Two lamps and two small cameras look sideways from an underwater vehicle, all in the same pressure housing: 80 a year.

- Datum: the face that carries the window's inner gasket; distances run backward unless stated.
- Window: glass 52 × 15 mm between two 1 mm gaskets with 40 mm openings, sealed round its rim by an O-ring of 2 mm section, 10 mm ahead.
- A screwed bezel, M62 × 1, closes on the outer gasket 17 mm ahead. It reaches back to the datum.
- The lamp or camera plate, 39.6 mm across, seats at 8 mm; its electronics, 32 mm across, end at 31 mm.
- Behind them a lead needs a loop 32 mm across.
- A clamp ring, 58 mm bore, grips from 8 to 20 mm.
- An M12 connector with a 12 mm shank enters from behind.
- 500 m of sea; up to 15 W of heat.

Fifteen watts must reach the sea through the wall, and 5 MPa presses on it. Aluminium 6061 does both, and a round housing is turned from bar in two chuckings.

The clamp ring sets the neck at 58 mm. Behind the plate's seat the bore widens to 50 mm. The lead's loop would fit in 35 mm, but the wider bore saves 108 g of aluminium and still leaves a 4 mm wall: 5 × 29 / 4 = 36 MPa. Ahead of it the bore is 35 mm, so a ledge carries the plate and takes its heat.

The window sits in a 52.2 mm seat on a 6 mm land, with the O-ring's groove round its rim. Outside is the M62 thread, ending 0.5 mm short of the bezel's seat, so that the bezel presses on the gasket and not on the housing. A 66 mm shoulder stands between bezel and clamp ring, and keeps the housing from slipping back through the ring.

The back is 14 mm thick, enough for the connector's whole shank.

The part in CadQuery (millimetres):

```python
"""Side lamp housing. z runs forward along its axis; the brief's datum, the face under the window's inner gasket, is at z = -5."""

import cadquery as cq

PORT = 12  # M12 x 1.5 bulkhead port
SLIP = 0.1  # play of the window in its seat, at each side
LEAD = 0.5  # the housing's front ends this far short of the bezel's seat
EDGE_BREAK = 0.3  # on cut edges that a hand meets
GASKET_T = 1  # plastic between glass and metal
CORD_GROOVE = 2.65
CORD_DEPTH = 1.6
LAMP_NOSE = 12
LAMP_RIM = 5
LAMP_SEAT = 13
LAMP_FLOOR = -62
LAMP_BACK = -76
WINDOW_T, WINDOW_LAND, WINDOW_SEAL_Z = 15, 6, 5
WINDOW_SEAT = LAMP_NOSE - WINDOW_T - 2 * GASKET_T
NECK_D = 58
BIG_WINDOW, SMALL_WINDOW = 62, 52
LAMP_ROOM = {BIG_WINDOW: 44, SMALL_WINDOW: 35}
SIDE_HOLLOW = (50, -58, -18)
SIDE_D = 68
BEZEL_SKIRT = 5
RING_T = 12
SIDE_GRIP = 19


def turned(points):
    """A round piece about z, from the (diameter, z) points of its half section."""
    return cq.Workplane("XZ").polyline([(d / 2, z) for d, z in points]).close().revolve(360, (0, 0, 0), (0, 1, 0))


def groove(root, out, z, width):
    """A turned groove whose middle is at z."""
    return turned([(root, z - width / 2), (out, z - width / 2), (out, z + width / 2), (root, z + width / 2)])


def hollow_out(bore, d, start, end):
    """Widens a bore to d between two heights."""
    return groove(bore - 1, d, (start + end) / 2, end - start)


def lamp_thread(window):
    return window + 2 * LAMP_RIM


def window_opening(window):
    return window - 2 * WINDOW_LAND


window = SMALL_WINDOW
skirt = BEZEL_SKIRT
body = [(SIDE_D - 2, -BEZEL_SKIRT - 1), (SIDE_D - 2, RING_T / 2 - SIDE_GRIP + 1), (NECK_D, RING_T / 2 - SIDE_GRIP + 1)]
hollow = SIDE_HOLLOW

thread, seat, opening = lamp_thread(window), window + 2 * SLIP, window_opening(window)
nose = [(thread - 1.6, LAMP_NOSE - LEAD), (thread, LAMP_NOSE - LEAD - 0.8), (thread, -2), (thread - 1.6, -2), (thread - 1.6, -skirt - 1)]
inside = [(PORT, LAMP_BACK), (PORT, LAMP_FLOOR), (LAMP_ROOM[window], LAMP_FLOOR), (LAMP_ROOM[window], -LAMP_SEAT), (opening, -LAMP_SEAT), (opening, WINDOW_SEAT), (seat, WINDOW_SEAT),
          (seat, LAMP_NOSE - 2), (seat + 1, LAMP_NOSE - LEAD)]
d, front = body[0]
housing = (
    turned([*nose, (d - 2 * EDGE_BREAK, front), (d, front - EDGE_BREAK), *body[1:], (body[-1][0], LAMP_BACK), *inside])
    .faces("<Z").edges(cq.selectors.RadiusNthSelector(-1)).fillet(3)
    .cut(groove(window, window + 2 * CORD_DEPTH, WINDOW_SEAL_Z, CORD_GROOVE))
    .cut(hollow_out(LAMP_ROOM[window], *hollow))
)

result = housing
```
